This piece holds a small robot arm on its bench. Heights are from the bench, angles round the vertical axis.

- Bench: M6 threads on Ø110 at 45°, 135°, 225° and 315°; Ø5 dowels on Ø110 at 0° and 180°.
- Base joint above: its spigot, Ø79.96 and 9 long, ends at 82.35. Twelve countersunk M3 × 8 screws enter it radially at 86.39, from 15°. Its Ø2.5 pin stands out at 88.85, 90°. A ring of 87 bore slides round the connection.
- Cable socket: M16 × 1.5, tail 15 long, radial at 90°, height 32; its nut needs a 19 mm socket wrench.
- Cover below: Ø98.8 × 2, six button-head M3 × 8 on Ø89 from 30°, sealed by an 80 × 1.5 O-ring.

Wires and plugs inside need Ø70. The arm loads it with 56 N m in any direction, and for a moment with up to 130 N m when a brake catches a moving joint. Stay inside Ø150. Splashes occur. We build 2,000 a year.

The moment is modest: at worst it tips the foot across a diagonal, where two bolts 110 mm apart see 56 / 0.11 = 510 N each, or 130 / 0.11 = 1180 N when a brake catches. A tightened M6 of class 8.8 clamps with some 9000 N. Interfaces set most of the shape.

The rim is 25 mm thick, from the 78 mm bore to Ø128. Die-cast metal that thick tends to be porous, and the body is round, so I turn it from thick 6061 tube, then mill and anodise it. The outside narrows from Ø128 to Ø91 under the joint.

Four pockets, open outward, give the bolts flat seats 20 mm above the bench. Their 8.25 mm radius clears a 10 mm head and leaves 7.75 mm of wall to the bore.

The socket gets a Ø28 flat seat for its wrench, kept free of anodising so that the socket's shell earths the foot. The top collar is 3.5 mm thick, with countersunk holes and an open slot for the pin.

Underneath, a recess 4 mm deep hides cover and screw heads. The O-ring's groove is 1.2 mm deep and squeezes it by a fifth. One dowel hole is a slot, so the pins don't fight over their spacing.

The part in build123d (millimetres):

```python
"""Foot. The milled edges of the notches and of the seats for bolts and socket are broken 0.3"""

from math import cos, degrees, hypot, radians, sin, tan
from build123d import *

SHOULDER_HEIGHT = 151.85
LEAD_IN = 0.5
EDGE = 0.3
STOCK = 0.6  # on the machined faces of die castings
PITCH = {2: 0.4, 2.5: 0.45, 3: 0.5, 4: 0.7, 5: 0.8, 6: 1}
CLEARANCE = {2: 2.4, 2.5: 2.9, 3: 3.4, 4: 4.5, 5: 5.5, 6: 6.6}
SUNK_HEAD = {2.5: (5.6, 1.5), 3: (6.72, 2), 4: (8.96, 2.5)}  # diameter, key
SUNK_BY = 0.2
KEY_PIN = (2.5, 6, 2.5)  # diameter, length, below the end of a collar; it clocks each connection
KEY_SLOT = (KEY_PIN[0] + 0.02, KEY_PIN[2] + 0.5)  # wide, deep to the centre of its round end
COLLAR_LAP = 1.5  # a collar reaches so far into the mouth of the joint before it
SLIDE_RING_WALL = 1
DECK = 3
HOLDER_WALL = 1.5
BUSH = (0.8, 3, 1.5)  # at both ends of the wires' way: narrower than the tube's bore, length in its seat, radius of its mouth
LINER = (0.25, 0.1, 1.1)  # in the centre tube: wall, play across and along
FRICTION_WASHER = 0.8
STAR_SPRING = (1.5, 2.6, 3)  # fitted height, free height, waves
NUT_HEIGHT = 3.5
STAR_THICK = 1.5
STAR_CATCH = 1.8  # its tips overlap the head of the pin
KEEPER_APART = (7.2, 0.9)  # from the pin, round the axis and outward: its head stays 1.1 outside the circle of the star's tips
BRAKE_BOSS = (6.6, 13.5, 1)  # on the motor can, for pin and keeper: thick, wide, above the deck
PIN_STEM = 14
PIN_HEAD_D = 10
PIN_HEAD = 2
BRAKE_GAP = 1  # under the star, with the brake free
SPRING_FITTED = 6
MOTOR_RING = 1.5
OUTPUT_RING = 3.5
RING_ROOM = 0.6  # under the tube's bearing, whose inner ring floats on the tube
READER = (4, 4, 1.5)
READER_GAP = 0.5
BOARD_THICK = 1.6
BOARD_SPACER = 8
PLATE_THICK = 1.5
PLATE_BEND = 1.5
CAP_SCREW = (1.8, 4, 5)  # lengths of head, shoulder and thread
CAP_WASHER = (1.5, 1.15)  # rubber: thick, and when the screw's shoulder seats on its spacer


class Size:
    """One joint size. The origin is where the side port's axis (+x) meets the joint's; +z points to the cap."""

    def __init__(s, **sizes):
        vars(s).update(sizes)
        s.collar_height = s.band + COLLAR_LAP
        s.ring_z = s.band - SUNK_HEAD[s.screw][0] / 2 - 0.1
        s.mouth = s.collar + 2 * SLIDE_RING_WALL + 0.4
        s.flange_end = -s.out - s.band
        s.gear_face = -s.out + 0.5
        s.gear_seat = s.gear_face + s.spline_width + 0.5 + s.race_width + s.hat
        s.hub_end = s.gear_face - s.bearing_width - 4.8
        s.stack_bottom = s.gear_seat + s.seal[2] + 1 + s.winding
        s.stack_top = s.stack_bottom + s.stack
        s.roof = s.stack_top + s.winding + 1
        s.deck = s.roof + DECK
        s.bearing_seat = s.roof + s.bearing_width
        s.overhang = min(2, s.winding / 2)
        s.amps = round(s.motor_torque / s.torque_constant, 1)
        s.hub_top = s.bearing_seat + 2
        s.star = s.hub_top + 0.7
        s.star_top = s.star + STAR_THICK
        s.star_seat = s.nut_thread + 1
        s.ledge = s.star - FRICTION_WASHER
        s.clutch_top = s.star_top + FRICTION_WASHER
        s.nut = s.clutch_top + 0.6
        s.nut_lip = s.clutch_top + STAR_SPRING[0]
        s.nut_hub = s.encoder - 10
        s.shaft_end = s.nut + NUT_HEIGHT
        s.motor_ring = s.shaft_end - MOTOR_RING
        s.board = s.shaft_end + READER_GAP + READER[2]
        s.board_top = s.board + BOARD_THICK
        s.output_ring = s.board_top + READER[2] + READER_GAP
        s.tube_seat, s.tube_bore = s.tube - 1, s.tube - 3
        s.tube_bearing = s.output_ring + OUTPUT_RING + RING_ROOM
        s.tube_top = s.tube_bearing + s.steady[2]
        s.holder = s.steady[1] + 2 * HOLDER_WALL
        s.holder_top = s.tube_top + s.holder_rise
        s.bush_seat = s.tube_bore + 1.4
        s.liner = s.holder_top - s.hub_end - 2 * BUSH[1] - LINER[2]
        s.plate = s.board_top + BOARD_SPACER
        s.plate_top = s.plate + PLATE_THICK
        s.spacer_top = s.plate_top + s.cap_spacer
        s.cap_pocket = s.spacer_top + CAP_SCREW[1] - CAP_WASHER[1]
        s.cap_shoulder, s.cap_head = s.screw + 1, s.screw + 3
        s.brake_r = s.motor / 2 + 3.5
        s.star_tip = s.brake_r - PIN_HEAD_D / 2 + STAR_CATCH
        s.keeper_r = s.brake_r + KEEPER_APART[1]
        s.keeper_angle = s.brake_angle - degrees(2 * KEEPER_APART[0] / (s.brake_r + s.keeper_r))
        s.boss_top = s.deck + BRAKE_BOSS[2]
        s.keeper_seat = s.boss_top - STOCK
        s.keeper_length = round(s.star_top + 0.2 - s.keeper_seat)
        s.pin_top = s.star - BRAKE_GAP
        s.spring_seat = s.pin_top - PIN_HEAD - PIN_STEM - SPRING_FITTED
        s.guide_end = s.spring_seat + SPRING_FITTED - 2
        s.reader_r = s.encoder / 2 - 3
        s.board_r = s.post_r + 1.2 * s.screw + 0.1
        s.board_flat = s.brake_r - 2
        s.tongue = s.board_flat + 1.1 - PLATE_BEND
        s.tongue_drop = s.plate - PLATE_BEND - s.star_top - 1.8
        s.flange_head = s.flange_end + s.screw + 0.3


LARGE = Size(
    name="Large", d=93, port=91, out=62, neck=50.5, band=7.5, blend=10, rim=31, slope=20,
    top=55.5, tilt=6, cap_edge=11, post_r=37, screw=3,
    wall=2.5, collar=87, spigot=80, ring_screws=12, cap_spacer=14,
    gear="20, high torque,", gear_d=86, race=70, flexspline=51, hat=3, race_width=16, spline_width=9.5,
    gear_circle=79, gear_screws=12, gear_start=15, gear_screw=25, flange_circle=62, flange_screw=20,
    motor=60, stack=18, winding=4.5, air_gap_d=41.5, rotor_bore=33, motor_torque=0.8, torque_constant=0.125,
    bearing="6804", journal=20, bearing_d=32, bearing_width=7, shoulder=23, tube=13, steady=("6701", 18, 4),
    seal=(28, 35, 4), seal_plate=71, encoder=34, brake_angle=155, socket_r=32, holder_rise=4,
    wave=(0.4, 48), nut_thread=17, clutch=25, star_spring=(0.38, 90), star_hub=25, spokes=3, tie=9.5,
    motor_plug="VH 3", motor_wire="AWG20 PTFE",
    rated=54, peak=56, speed=180)
FOOT_D = 128
FOOT_RIM = 16
FOOT_HEIGHT = SHOULDER_HEIGHT + LARGE.flange_end
FOOT_CIRCLE = 110
FOOT_POCKET = 16.5  # round each bolt; its flanks stand square to each other
FOOT_SEAT = 20
FOOT_NOTCH = (6.5, 3)  # wide, high
FOOT_BORE = 78
FOOT_PIN = (5, 8.5)  # hole and slot for two locating pins
FOOT_RECESS = (100, 4)
COVER_RING = (80, 1.5)  # O-ring, squeezed by a fifth
COVER_THICK = 2
COVER_CIRCLE = 89
INLET = (56, 32)  # seat of the arm socket: radius, height
INLET_THREAD = 16
INLET_SEAT = 28  # takes a 19 mm socket wrench, ISO 2725-1


def polar(r, angle, z=0):
    return (r * cos(radians(angle)), r * sin(radians(angle)), z)


def spaced(count, start=0):
    return [start + k * 360 / count for k in range(count)]


def corners(section):
    """(radius, z) of a closed turned section of (diameter, z) or (diameter, z, chamfer) points."""
    plain = [(p[0] / 2, p[1]) for p in section]
    points = []
    for k, (r, z) in enumerate(plain):
        if len(section[k]) == 2:
            points.append((r, z))
            continue
        for r1, z1 in (plain[k - 1], plain[(k + 1) % len(plain)]):
            part = section[k][2] / hypot(r1 - r, z1 - z)
            points.append((r + (r1 - r) * part, z + (z1 - z) * part))
    return points


def half(section, plane=Plane.XZ):
    """The sketch of a turned section."""
    with BuildSketch(plane) as sketch:
        with BuildLine():
            Polyline(*corners(section), close=True)
        make_face()
    return sketch.sketch


def turned(section):
    with BuildPart() as part:
        revolve(half(section), Axis.Z)
    return part.part


def blind_hole(d, depth, drill_d, drill_depth):
    """A tapped or reamed hole from z = 0 downward, with the drilled hole beyond it."""
    point = drill_d / 2 / tan(radians(59))
    return turned([(0, -drill_depth - point), (drill_d, -drill_depth), (drill_d, -depth), (d, -depth), (d, 1), (0, 1)])


def tap_depths(d, reach):
    """Depths of the thread and of the drilled hole for a screw that reaches so far in."""
    return round(reach + 1.7 * PITCH[d], 1), round(reach + 3.5 * PITCH[d], 1)


def tapped(d, reach):
    thread, drilled = tap_depths(d, reach)
    return blind_hole(d, thread, d - PITCH[d], drilled)


def countersunk(d, depth):
    head, hole = SUNK_HEAD[d][0] + 2 * SUNK_BY, CLEARANCE[d]
    return turned([(0, -depth), (hole, -depth), (hole, (hole - head) / 2), (head + 2, 1), (0, 1)])


def radial(r, angle, z):
    """A place on a cylinder whose z points outward."""
    return Location(Plane(polar(r, angle, z), x_dir=(0, 0, 1), z_dir=polar(1, angle)))


def ring_angles(s):
    return spaced(s.ring_screws, 180 / s.ring_screws)


def ring_places(s, d, z):
    return [radial(d / 2, a, z) for a in ring_angles(s)]


def circle_places(d, angles, z, down=False):
    return [Pos(polar(d / 2, a, z)) * Rot(180 * down, 0, 0) for a in angles]


def collar_section(s):
    """From the shoulder on z = 0 over the collar and down its bore."""
    return [(s.collar, 0), (s.collar, s.collar_height, EDGE), (s.spigot, s.collar_height, LEAD_IN), (s.spigot, -0.5)]


def collar_holes(s, at=Location(), key=0):
    """The countersunk holes, and at the angle "key" the open slot for the spigot's pin."""
    hole, (wide, deep) = countersunk(s.screw, (s.collar - s.spigot) / 2 + 1), KEY_SLOT
    with BuildPart() as slot:
        with BuildSketch(Plane(radial(s.spigot / 2 - 1, key, s.collar_height))):
            SlotCenterToCenter(2 * deep, wide)
        extrude(amount=(s.collar - s.spigot) / 2 + 2)
    return [at * slot.part, *[at * place * hole for place in ring_places(s, s.collar, s.ring_z)]]


RING_SEAT = (COVER_RING[0] + 2 * COVER_RING[1], FOOT_RECESS[1] + 0.8 * COVER_RING[1])
FOOT_SECTION = [(FOOT_RECESS[0], 0), (FOOT_D, 0, LEAD_IN), (FOOT_D, FOOT_RIM), (LARGE.port, FOOT_HEIGHT), *collar_section(LARGE),
                (FOOT_BORE, -1.5), (FOOT_BORE, RING_SEAT[1]), RING_SEAT, (RING_SEAT[0], FOOT_RECESS[1]), FOOT_RECESS]
FOOT_SECTION[4:9] = [(d, z + FOOT_HEIGHT, *edge) for d, z, *edge in FOOT_SECTION[4:9]]
FOOT_BOLTS = spaced(4, 45)
COVER_SCREWS = spaced(6, 30)
COVER_SCREW = 8
INLET_ANGLE = 90  # the collar's slot lies above the socket
INLET_PLACE = radial(INLET[0], INLET_ANGLE, INLET[1])

(pin, deep), r = FOOT_PIN, FOOT_POCKET / 2
with BuildPart() as foot:
    revolve(half(FOOT_SECTION), Axis.Z)
    with BuildSketch(Plane.XY.offset(FOOT_SEAT)):
        with Locations(*[Rot(0, 0, a) * Pos(FOOT_CIRCLE / 2, 0) * Rot(0, 0, -45) * Pos(-r, -r) for a in FOOT_BOLTS]):
            RectangleRounded(FOOT_D / 3, FOOT_D / 3, r, align=Align.MIN)
    extrude(amount=FOOT_HEIGHT, mode=Mode.SUBTRACT)
    with Locations(*circle_places(FOOT_CIRCLE, FOOT_BOLTS, FOOT_SEAT)):
        Hole(CLEARANCE[6] / 2)
    with BuildSketch():
        with PolarLocations(FOOT_D / 2 + 5, 4):
            SlotCenterToCenter(10, FOOT_NOTCH[0])
    extrude(amount=FOOT_NOTCH[1], mode=Mode.SUBTRACT)
    with BuildSketch():  # hole and slot for the locating pins
        with Locations((FOOT_CIRCLE / 2, 0)):
            Circle(pin / 2)
        with Locations((-FOOT_CIRCLE / 2, 0)):
            SlotCenterToCenter(2, pin)
    extrude(amount=deep, mode=Mode.SUBTRACT)
    add([p * tapped(3, COVER_SCREW - COVER_THICK) for p in circle_places(COVER_CIRCLE, COVER_SCREWS, FOOT_RECESS[1], down=True)],
        mode=Mode.SUBTRACT)
    add(collar_holes(LARGE, Pos(0, 0, FOOT_HEIGHT), INLET_ANGLE), mode=Mode.SUBTRACT)
    add(INLET_PLACE * turned([(0, -22), (INLET_THREAD, -22), (INLET_THREAD, 0), (INLET_SEAT, 0), (INLET_SEAT, 12), (0, 12)]),
        mode=Mode.SUBTRACT)

result = foot.part
```
